The lower end of a robot's telescopic drive shaft is a carbon tube; this part closes it and carries it on a cardan cross. Heights run up the tube from the cross's centre.

- Tube: 90 mm outside, 86 inside, starting at 41; bonded.
- Pins: 8 mm, along x, in flanged bushes 10 mm outside and 9.5 mm long; the 1 mm flanges' inner faces lie at x ±17.
- The opposite yoke's cheeks reach 27 mm out, with 10 mm round ends. The joint bends 45°.
- The platform below is square to the other shaft; its highest parts lie 20 mm under the cross.
- Inside the tube, in an overrun, a ring that fills the bore comes down to 60, a 78 mm piston to 58 and its screw heads to 50.
- Torque: up to 28 Nm. It swings at 3 g, so it should be light.
- 100 a year, indoors.

Clearances decide this shape from both ends. At 45° the opposite cheek's corner reaches (27 + 10)/√2 = 26.2 mm, so the base starts at 27. The 90 mm rim then dips to 12.7 mm below the cross and clears the platform by 7 mm.

Above, the bonding spigot may not reach the ring at 60. It runs from 41 to 59, 18 mm long and 85.8 mm across. That is enough: 28 Nm puts 28,000/(42.9 × 4,850) = 0.13 MPa on the glue. The spigot is bored to 80 mm down to 33, so the piston and its screw heads can enter, and a 6 mm floor remains.

The cheeks are 9 mm thick and 20 mm wide. Each carries 28/0.045 = 0.62 kN, which bends it at 28 MPa. Their bush seats are chamfered 1 mm inside for the radius under the flange. I turn the part from 7075 bar, then mill the cheeks and ream them in line.

The model, in FreeCAD:

```python
"""Tube yoke."""

import FreeCAD as App
import Part
from FreeCAD import Vector


class Cardan:
    """Sizes of a cardan joint, from the middle of its cross."""
    def __init__(self, inner, radius, base):
        self.inner = inner       # to a cheek's inner face
        self.radius = radius     # of a cheek's round end
        self.base = base         # to a yoke's base


BOND = 0.2                   # glue gap, on the diameter
LOWER = Cardan(18, 10, 27)
CHEEK = 9
BUSH_D = 10
BUSH_LEAD = 0.4              # chamfer at the mouth
BUSH_BEND = 1                # radius under a flange, to ISO 3547-1: the seat's mouth is chamfered as much, so that the flange lies flat
TUBE_D = 90
TUBE_WALL = 2
TUBE_START = 41
CAP_LAP = 18
CAP_FLOOR = 6
CAP_CHAMFER = 1
TUBE_BORE = TUBE_D - 2 * TUBE_WALL
CAP_R = (TUBE_BORE - BOND) / 2
CAP_TOP = TUBE_START + CAP_LAP
CAP_OUTSIDE = [(TUBE_D / 2, TUBE_START), (CAP_R, TUBE_START), (CAP_R, CAP_TOP - CAP_CHAMFER), (CAP_R - CAP_CHAMFER, CAP_TOP)]
CAP_BORE = [(40, CAP_TOP), (40, LOWER.base + CAP_FLOOR), (0, LOWER.base + CAP_FLOOR)]


def turned(points):
    """Revolves a half section of (radius, height) about the z axis."""
    corners = [Vector(r, 0, z) for r, z in points]
    half = Part.Face(Part.makePolygon(corners + corners[:1]))
    return half.revolve(Vector(0, 0, 0), Vector(0, 0, 1), 360)


def cheek_outline(size, x):
    r = size.radius
    start, end = Vector(x, -r, 0), Vector(x, r, 0)
    arc = Part.Arc(start, Vector(x, 0, -r), end).toShape()
    sides = Part.makePolygon([end, Vector(x, r, size.base), Vector(x, -r, size.base), start])
    return Part.Face(Part.Wire([arc] + sides.Edges))


def cheek_holes(size):
    r = BUSH_D / 2
    outer = size.inner + CHEEK
    # bush seats
    holes = [
        Part.makeCylinder(r, 2 * outer, Vector(-outer, 0, 0), Vector(1, 0, 0)),
        Part.makeCone(r + BUSH_LEAD, r, BUSH_LEAD, Vector(outer, 0, 0), Vector(-1, 0, 0)),
    ]
    # bush mouth
    for side in (1, -1):
        holes.append(Part.makeCone(r + BUSH_BEND, r, BUSH_BEND, Vector(side * size.inner, 0, 0), Vector(side, 0, 0)))
    return holes


def cheeks(size):
    """A yoke's two cheeks: the cross lies at the origin, the pins along x, the base toward +z."""
    return [cheek_outline(size, x).extrude(Vector(CHEEK, 0, 0)) for x in (size.inner, -size.inner - CHEEK)]


yoke = turned([(0, LOWER.base), (TUBE_D / 2, LOWER.base)] + CAP_OUTSIDE + CAP_BORE)
yoke = yoke.multiFuse(cheeks(LOWER)).removeSplitter()
for hole in cheek_holes(LOWER):
    yoke = yoke.cut(hole)

result = yoke.removeSplitter()
Part.show(result)
```
